A toy robot's round head needs a raised decorative cover on its left side, just above the opening for a moving arm. Measured in mm from the body's axis at the table (x ahead, y left), the head's radius is 54.8 at z 67 and 52.7 at z 90.5, the opening's upper edge is at z 65, and two 2.1 holes for fixing go through the wall at x −11.6 and −1.6, z 74. The arm swings from 30° behind to 50° ahead of straight sideways about an upright axis at (−13, 28), and carries a thick collar that starts 43.4 from that axis and rises to z 71.3; the cover carries no load, and 100,000 are needed a year.

The swinging collar limits the shape. A plain drum of 20.2 mm radius, centred at x −6.6 and reaching y 64.8, would have its front corner 45 mm from the shoulder axis, inside the collar's path. I therefore step the cover inward as it stands out: radii of 20.2, 14.8 and 12.3 mm, with faces at y 59, 62 and 64.8. Every corner then stays within about 41 mm of the axis.

Its flat foot stands at z 65, level with the opening's edge. The back is cut to the head's curve, so the rim closes without a gap.

It is a hollow ABS moulding with 1.6 mm walls. The steps taper by 2° and the mould opens along the cover's axis, without slides. Two 2 mm pegs rise from the outer wall into the head's holes. They set position and angle while the cement dries.

The model, in CadQuery:

```python
"""Left side cup."""

from math import radians, tan
import cadquery as cq

DRAFT = 0.6
SEAM = 56
DOME = ((55, SEAM), (54.8, 67), (54.5, 77), (53.8, 85.5), (52.7, 90.5), (50.9, 95.5), (46.2, 103.5), (40, 110.3), (32, 116), (22, 120.3), (10, 122.8), (0, 123.4))
SLOT_Z = (47, 65)
CUP_X, CUP_Z, CUP_WALL = -6.6, 70, 1.6
CUP_STEPS = ((20.2, 59, 2.4), (14.8, 62, 1.8), (12.3, 64.8, 1.6))  # radius, outer face, edge radius
CUP_ROOT = 46  # where the first step starts, inside the dome
CUP_PEGS, PEG_D = ((CUP_X - 5, 74), (CUP_X + 5, 74)), 2


def lean(height, draft=DRAFT):
    return abs(height) * tan(radians(draft))


def cup_body(inset=0.0):
    """The left side cup as a solid: three arched steps, smaller by inset all round."""
    corners, start = [(0, CUP_ROOT - inset)], CUP_ROOT - inset
    for radius, face, _ in CUP_STEPS:
        corners += [(radius - inset, start), (radius - inset - lean(face - inset - start, 2), face - inset)]
        start = face - inset
    corners.append((0, start))

    half = cq.Sketch().polygon(corners + corners[:1])
    for (x, y), (_, _, edge) in zip(corners[2::2], CUP_STEPS):
        half.reset().vertices(cq.NearestToPointSelector((x, y, 0))).fillet(max(edge - inset, 0.4))
    half.reset()

    plane = cq.Workplane("XY", origin=(0, 0, CUP_Z))
    arch = plane.placeSketch(half).revolve(180, (0, 0, 0), (0, -1, 0))
    legs = plane.placeSketch(half).extrude(-10).mirror("YZ", union=True)
    below = (
        cq.Workplane(cq.Plane((0, CUP_ROOT + 6, SLOT_Z[1] + inset), (1, 0, 0), (0, -lean(1), 1)))
        .rect(100, 100)
        .extrude(-20)
    )
    return arch.union(legs).cut(below).translate((CUP_X, 0, 0))


# The head's dome as a solid above its seam
dome = (
    cq.Workplane("XZ")
    .spline(DOME, tangents=[(-0.016, 1), (-1, 0)])
    .lineTo(0, SEAM)
    .close()
    .revolve(360, (0, 0, 0), (0, 1, 0))
)

cup = cup_body().cut(cup_body(CUP_WALL)).cut(dome)

# Round pegs, PEG_D across at y = 55, narrowing toward the head by the draft
peg_start, peg_end = 51.5, CUP_STEPS[-1][1] - 1
for x, z in CUP_PEGS:
    cup = cup.union(
        cq.Workplane(
            obj=cq.Solid.makeCone(
                PEG_D / 2 - lean(55 - peg_start),
                PEG_D / 2 + lean(peg_end - 55),
                peg_end - peg_start,
                cq.Vector(x, peg_start, z),
                cq.Vector(0, 1, 0),
            )
        )
    )

result = cup
```
